- Joins a fork to a swinging lever in a sack gripper's jaw linkage. Three places in each gripper use it.
- Fork: two cheeks, each 6 mm thick with a 12 mm hole, 12.3 mm apart; 24.3 mm over the outside.
- Lever: carries an oil-filled bronze bush, 12 mm bore and 12 mm long, that sits between the cheeks and turns on the pin.
- Force across the pin: up to 1.9 kN, once for every sack.
- Room along the axis: 40 mm in all, since a cover passes close by.
- It has to come out without a press when the jaw cylinder is exchanged.
- Cement dust and damp.
- 900 a year.

The bush rubs on this pin at every grip, at 1.9 kN over 12 × 12 mm, or 13 MPa. The surface therefore matters more than the strength. I turn it from C45 bar, then harden and grind it. About 5 µm of zinc, baked after plating because the steel is hard, keeps the damp from rusting it fast in the cheeks; where the bush rubs the zinc off, the bush's oil protects the steel. Bending is about 52 MPa even if the force acts at mid-span.

The shank is 11.9 mm, which runs freely in the bush, even after pressing has closed its bore by about 0.05 mm, and slides through the cheeks by hand.

A head 18 mm across and 3 mm thick stops one end. At the other, a groove 10 mm across and 1.25 mm wide takes a standard E-clip, which pushes on from the side and needs no thread or nut. The groove starts 24.6 mm from the head, so the fork has 0.3 mm of end play and isn't pinched.

The pin ends 4.5 mm past the start of the groove, enough to back the clip. Overall it is about 32 mm long and fits the 40 mm allowed. A 1 mm chamfer guides it in.

The model, in CadQuery:

```python
"""Clevis pin."""

import cadquery as cq

MEDIUM = 6
BUSH_RUN = 0.1
LEAD = 1
LEVER_BUSH_BORE = 12
FORK_GAP = 12.3  # 12 B13, as a DIN 71752 rod fork for a 12 mm pin
FORK_W = FORK_GAP + 2 * MEDIUM
CLEVIS_RIM, CLEVIS_HEAD_L, CLEVIS_TIP, E_GROOVE_D, E_GROOVE_W = 3, 3, 4.5, 10, 1.25  # groove for a DIN 6799 clip

CLEVIS_GRIP = FORK_W + 0.3
d = LEVER_BUSH_BORE
grip = CLEVIS_GRIP
groove_d = E_GROOVE_D
groove_w = E_GROOVE_W

shank, head, tip = (d - BUSH_RUN) / 2, d / 2 + CLEVIS_RIM, -grip - CLEVIS_TIP

result = (
    cq.Workplane("XZ")
    .polyline([
        (0, tip),
        (shank - LEAD, tip),
        (shank, tip + LEAD),
        (shank, -grip - groove_w),
        (groove_d / 2, -grip - groove_w),
        (groove_d / 2, -grip),
        (shank, -grip),
        (shank, 0),
        (head, 0),
        (head, CLEVIS_HEAD_L - LEAD / 2),
        (head - LEAD / 2, CLEVIS_HEAD_L),
        (0, CLEVIS_HEAD_L),
    ])
    .close()
    .revolve(360, (0, 0, 0), (0, 1, 0))
)
```
